A floor-standing dispensing machine has a welded frame whose front leans by 8 degrees. Halfway along it, a post must hold the upper and lower rails apart; both are 80 mm square steel tubes, and the gap between them is 645 mm along the slope. A carriage passing above can put 2 kN on the post. A 7 kg cabinet door, 650 mm wide, hangs from its right edge, on which the hinge pins lie. The two hinges are centred 103 and 541 mm below the post's upper end. Each has two M5 screws, 21 mm in from the pin and 14 mm above and below the hinge's centre. A sheet wall is welded to the post's back 11 mm from the right edge, and a pump stay to its left side. The shop is dusty and resin gets spilt. 150 are needed a year.

The post has to be easy to weld at both ends, the back and one side, and still offer a flat front for hinges. A rectangular steel tube, 100 × 80 × 6 mm, does both. Its 80 mm depth matches the rails, so front and back lie flush with them. Strength is no issue: 2 kN on about 2,000 mm² is 1 MPa.

Both ends are sawn square at 645 mm, because the post leans together with the rails. The sawn edges are broken by 0.3 mm.

The door pulls on its upper hinge with only 70 × 325 / 438, about 50 N. So the M5 threads go straight into the 6 mm wall, which gives seven turns, and no nuts have to be reached inside the tube. At 21 mm from the edge the screws sit well inside the 8 mm corner radius, on flat metal.

CAD program (build123d, mm):

```python
"""Hinge middle post."""

import math
from functools import cache
from build123d import *

UP = (0, 0, 1)
FORE = (0, -1, 0)
PITCH = {3: 0.5, 4: 0.7, 5: 0.8, 6: 1, 8: 1.25, 10: 1.5, 12: 1.75, 16: 2}
EDGE_BREAK = 0.3  # on both sawn ends, inside and out; dressed before the post is welded in


def grid(xs, ys, zs):
    return [(x, y, z) for x in xs for y in ys for z in zs]


def both(v, middle=0):
    return (middle - v, middle + v)


def moved(points, by):
    return [tuple(Vector(p) + Vector(by)) for p in points]


LEAN = 8
TUBE, POST_W, TUBE_WALL, TUBE_R = 80, 100, 6, 8
TOP_RAIL_S, BOTTOM_RAIL_S = 5, 730
OPENING_S = TOP_RAIL_S + TUBE
SIN, COS = math.sin(math.radians(LEAN)), math.cos(math.radians(LEAN))
HINGE_S = (188, 626)
HINGE_HOLES = grid([21], [0], both(14))


def aim(point, way=UP):
    """A place at point with its z along way."""
    return Location(Plane(origin=point, z_dir=way))


def boss(d, length, points=((0, 0, 0),), way=UP, mode=Mode.ADD):
    with Locations(*[aim(p, way) for p in points]):
        Cylinder(d / 2, length, align=(Align.CENTER, Align.CENTER, Align.MIN), mode=mode)


def drilled(d, depth, points=((0, 0, 0),), face=UP):
    """Holes into the face that looks that way."""
    boss(d, depth, points, -Vector(face), Mode.SUBTRACT)


def tapped(m, depth, points, face=UP, blind=True):
    """Threads at their major diameter; m is a metric size or (diameter, pitch). A blind one is drilled three pitches deeper."""
    d, pitch = m if isinstance(m, tuple) else (m, PITCH[m])
    drilled(d, depth, points, face)
    if blind:
        drilled(round((d - pitch) * 10 + 0.01) / 10, depth + 3 * pitch, points, face)


def prism(corners, depth, plane=Plane.XY, mode=Mode.ADD, radius=0):
    """An outline on the plane, extruded along its normal."""
    face = Face(Wire.make_polygon(corners))
    extrude(plane * (face.fillet_2d(radius, face.vertices()) if radius else face), depth, dir=plane.z_dir, mode=mode)


def rounded(xs, ys, radius, depth, plane=Plane.XY, mode=Mode.ADD):
    prism([(xs[0], ys[0]), (xs[1], ys[0]), (xs[1], ys[1]), (xs[0], ys[1])], depth, plane, mode, radius)


def box_tube(w, h, wall, radius, length, plane):
    rounded(both(w / 2), both(h / 2), radius, length, plane)
    rounded(both(w / 2 - wall), both(h / 2 - wall), radius - wall, length, plane, Mode.SUBTRACT)


def sawn(point, keep):
    """A mitre through point; what lies toward keep stays."""
    split(bisect_by=Plane(origin=point, z_dir=keep), keep=Keep.TOP)


def hinge_holes(side, depth=0):
    """The screws of both hinges of a door, in the leaves on that side of the pin."""
    return [(side * x, depth, z - s) for s in HINGE_S for x, _, z in HINGE_HOLES]


def post(length, mitred, hinge_side=0):
    """A post that hangs from its top end; the hinges' pins lie on its edge toward hinge_side."""
    with BuildPart() as tube:
        box_tube(POST_W, TUBE, TUBE_WALL, TUBE_R, length + 20 * mitred, Plane.XY.offset(-length - 20 * mitred))
        if mitred:
            sawn((0, 0, -length), (0, -SIN, COS))
        else:
            chamfer(tube.faces().filter_by(Plane.XY).edges(), EDGE_BREAK)
        if hinge_side:
            tapped(5, TUBE_WALL, moved(hinge_holes(-hinge_side), (hinge_side * POST_W / 2, -TUBE / 2, OPENING_S)), FORE, blind=False)
    return tube.part


@cache
def make_hinge_middle_post():
    return post(BOTTOM_RAIL_S - OPENING_S, False, 1)


result = make_hinge_middle_post()
```
